- Double-acting air piston that turns a pinion through 90°.
- Datum: the bore's axis and mid-length.
- Bore: 16 mm, anodised aluminium, closed at ±39 mm. It widens to 17 mm within 12.9 mm of the middle, where seals must not run in service.
- Pinion: axis crosses 12 mm to one side; module 1, 20 teeth, 20°, 12 mm wide, 22 mm over the tips. It enters last, sideways.
- Travel: ±7.9 mm, up to ±8.7 mm as set. For timing, the piston must touch an end cover when exactly 9.5 mm off centre.
- Air inserts on the axis, 7 mm across, stand 5 mm in from each cover.
- Each end carries an 11.6 × 2.4 O-ring and a split guide ring, 13 mm bore, 2.4 mm wide.
- The fitter must be able to turn it square from the end.
- 4 to 6 bar, 9 bar proof; low drag. 3,000 a year.

The timing contact fixes the length: 2 × (39 − 9.5) = 59 mm. It is turned from C45 as one piece, with a head at each end and the teeth cut into a flat between them, then hardened.

The heads are 15.8 mm, so the guide rings run on the bore and the steel does not. Seal grooves of 11.75 mm squeeze the O-rings by only 11%, for low drag. They start 24.7 mm from the middle, so at 8.7 mm of travel a seal is still 3 mm clear of the widened bore.

The flat is 40 mm long. With the piston against a cover, that leaves 0.3 mm between head and pinion tips, enough for the pinion to enter. Eleven tooth gaps cover the full travel.

An 8 mm cup, 8 mm deep, in each end clears the air insert and saves weight. It leaves 1.9 mm of steel under the seal groove. A 2 mm slot across each end, in line with the teeth, takes a blade for squaring.

The part in FreeCAD (millimetres):

```python
"""Rack piston."""

import math
import FreeCAD as App
import Part
from FreeCAD import Vector

LEAD = 0.5  # chamfer round the piston's ends
DRILL_POINT = 140
MODULE, TEETH, PRESSURE_ANGLE = 1, 20, 20
BACKLASH = 0.06  # off each tooth
ROOT_R = 0.3
RACK_GAPS = 11
PISTON_Z = 12
BORE_D = 16  # H8 once anodised
PISTON_D, PISTON_L, WAIST_L, WAIST_R = 15.8, 59, 40, 0.5
GUIDE_X = 21
GUIDE_W = 2.5
GUIDE_ROOT_D = 13
SEAL_X, SEAL_GROOVE_W, SEAL_ROOT_D = 24.7, 3.2, 11.75  # 11% squeeze, light for low drag
CUP_D, CUP_DEPTH = 8, 8  # lightens each head and clears the air insert
SLOT_W, SLOT_DEPTH = 2, 0.8  # across each end, in line with the teeth: a blade clocks the piston by it
PITCH_R = MODULE * TEETH / 2
RACK_PITCH = math.pi * MODULE
PISTON_LINE = PISTON_Z - PITCH_R  # a rack's pitch line, from its own axis


def turned(outline):
    """A solid of revolution from (radius, place along the axis) points."""
    points = [Vector(x, 0, radius) for radius, x in outline]
    face = Part.Face(Part.makePolygon(points + points[:1]))
    return face.revolve(Vector(0, 0, 0), Vector(1, 0, 0), 360)


def rack_cut(line, flat_l):
    """The flat and the tooth gaps of a rack along x, teeth towards +z, pitch line at z = line."""
    lean = math.tan(math.radians(PRESSURE_ANGLE))
    half = (RACK_PITCH / 2 + BACKLASH) / 2
    top, root = line + MODULE, line - 1.25 * MODULE
    gap = [(-half - MODULE * lean, top), (-half + 1.25 * MODULE * lean, root),
           (half - 1.25 * MODULE * lean, root), (half + MODULE * lean, top)]
    outline = [(-flat_l / 2, top + BORE_D), (-flat_l / 2, top)]
    for i in range(RACK_GAPS):
        middle = (i - (RACK_GAPS - 1) / 2) * RACK_PITCH
        outline += [(middle + x, z) for x, z in gap]
    outline += [(flat_l / 2, top), (flat_l / 2, top + BORE_D)]

    points = [Vector(x, -BORE_D, z) for x, z in outline]
    cut = Part.Face(Part.makePolygon(points + points[:1])).extrude(Vector(0, 2 * BORE_D, 0))
    roots = [e for e in cut.Edges
             if abs(e.Length - 2 * BORE_D) < 1e-4 and abs(e.CenterOfMass.z - root) < 1e-4]
    cut = cut.makeFillet(ROOT_R, roots)
    corners = [e for e in cut.Edges
               if abs(e.Length - 2 * BORE_D) < 1e-4 and abs(abs(e.CenterOfMass.x) - flat_l / 2) < 1e-4]
    return cut.makeFillet(WAIST_R, corners)


r, end = PISTON_D / 2, PISTON_L / 2
grooves = [p for x, w, d in ((GUIDE_X, GUIDE_W, GUIDE_ROOT_D), (SEAL_X, SEAL_GROOVE_W, SEAL_ROOT_D))
           for p in ((r, x), (d / 2, x), (d / 2, x + w), (r, x + w))]
point = CUP_D / 2 / math.tan(math.radians(DRILL_POINT / 2))
half = [*grooves, (r, end - LEAD), (r - LEAD, end), (CUP_D / 2, end), (CUP_D / 2, end - CUP_DEPTH), (0, end - CUP_DEPTH - point)]
blank, teeth = turned(half + [(radius, -x) for radius, x in half[::-1]]), rack_cut(PISTON_LINE, WAIST_L)
piston = blank.cut(teeth)
for x in (-end, end):
    slot = Part.makeBox(2 * SLOT_DEPTH, BORE_D, SLOT_W, Vector(x - SLOT_DEPTH, -BORE_D / 2, -SLOT_W / 2))
    piston = piston.cut(slot)

result = piston.removeSplitter()
Part.show(result)
```
